A cover is wanted for the gearmotor and shaft clamps of a stirrer head. Origin: spindle axis and underside of the head's base, y to the rear.

The base is 83 mm wide, with sides 26 mm high and its own rear wall at y = 245. M4 nuts sit in its sides at y = 100 and 165, 14 mm up. The rear wall, the tallest thing inside, reaches z = 94.2.

A 30 mm shaft crosses the head at y = 208, z = 63, and sticks out on both sides. The cover must come off for service while the shaft stays in place. A separate folded nose plate is welded on in front: its outside is 35 mm wide at y = −45 and bevels back to 85 mm at y = −16.

Steam, grease and daily wiping, with no load beyond a hand. We build 500 machines a year.

The shaft decides how this cover opens. A slot 30.6 mm wide runs from the shaft to the rear edge in both sides, so the hood slides on and off from the front past the fixed shaft.

Behind the shaft each slot is open, 22 mm long and 30.6 mm high. The hood can't close it, because the shaft must pass there, and by itself it lets steam and grease in to the gearmotor and clamps. The base's designer is therefore asked for a 0.76 mm 304 plate just inside each slot, welded to the base's rear wall from within, with its outer face at x = ±41.2. Each plate reaches from z = 44 to 82 and forward to y = 208, with its front edge hollowed to a 15.5 mm radius about the shaft's axis. The hood's sides are drawn to suit: their inner faces lie at x = ±41.74, so the hood slides off past the plates with about 0.5 mm to spare on each side.

It carries no load, so 0.76 mm 304 sheet is enough. It is laser-cut and folded to a deep U with 1 mm inside bends, which gives long plain faces that wipe clean.

The U is 85 mm wide outside, leaving about 0.25 mm to the base on each side. It is 96 mm high, which leaves 1 mm above the base's rear wall. The bottom and rear stay open, because the base closes them.

The top runs forward to follow the nose plate's bevels, so that the plate can be welded along its edge. Two 4.5 mm holes in each side take the M4 screws.

The part in CadQuery (millimetres):

```python
"""Head hood. Here z = 0 is its top face, 96 mm above the underside of the head's base; x and y are the brief's."""

from math import atan2, cos, radians, sin, tan
import cadquery as cq


def polar(radius, angle, centre=(0, 0)):
    return centre[0] + radius * cos(radians(angle)), centre[1] + radius * sin(radians(angle))


GA22 = 0.76
THIN_BEND = 1
CLEAR = {3: 3.4, 4: 4.5, 5: 5.5, 6: 6.6, 10: 11}
AXIS_Y, AXIS_Z = 208, 415
SHAFT_D = 30
HEAD_W, HEAD_Z, HEAD_TOP, HEAD_NOSE_Y, HEAD_BEVEL_Y, HEAD_REAR_Y, HEAD_NOSE_W = 85, 352, 448, -45, -16, 245, 35
HEAD_H = HEAD_TOP - HEAD_Z
HOOD_SCREWS_Y = (100, 165)
HOOD_SCREW_Z = 14


def flange(edge_x, front, rear, height, t, radius):
    """A flange folded square down from the right edge of the sheet's outer face."""
    centre = (edge_x, -radius - t)
    return (
        cq.Workplane("XZ", origin=(0, rear, 0))
        .moveTo(edge_x, 0)
        .threePointArc(polar(radius + t, 45, centre), (edge_x + radius + t, -radius - t))
        .lineTo(edge_x + radius + t, -height)
        .lineTo(edge_x + radius, -height)
        .lineTo(edge_x + radius, -radius - t)
        .threePointArc(polar(radius, 45, centre), (edge_x, -t))
        .close()
        .extrude(rear - front)
    )


def head_plan(half_width, rear, bevel):
    half = [
        (HEAD_NOSE_W / 2, HEAD_NOSE_Y),
        (half_width, HEAD_BEVEL_Y - (HEAD_W / 2 - half_width) * tan(bevel)),
        (half_width, rear),
    ]
    return half + [(-x, y) for x, y in half[::-1]]


bevel = atan2(HEAD_BEVEL_Y - HEAD_NOSE_Y, (HEAD_W - HEAD_NOSE_W) / 2)
half, front = HEAD_W / 2 - THIN_BEND - GA22, HEAD_BEVEL_Y + GA22 * cos(bevel)

side = flange(half, front, HEAD_REAR_Y, HEAD_H, GA22, THIN_BEND)
hood = (
    cq.Workplane("XY")
    .polyline(head_plan(half, HEAD_REAR_Y, bevel))
    .close()
    .extrude(-GA22)
    .union(side)
    .union(side.mirror("YZ"))
)

# the hood slides on from the front
slot = (
    cq.Workplane("YZ")
    .center(HEAD_REAR_Y, AXIS_Z - HEAD_TOP)
    .slot2D(2 * (HEAD_REAR_Y - AXIS_Y) + SHAFT_D + 0.6, SHAFT_D + 0.6)
    .extrude(HEAD_W, both=True)
)
screws = (
    cq.Workplane("YZ")
    .pushPoints([(y, HOOD_SCREW_Z - HEAD_H) for y in HOOD_SCREWS_Y])
    .circle(CLEAR[4] / 2)
    .extrude(HEAD_W, both=True)
)

result = hood.cut(slot).cut(screws)
```
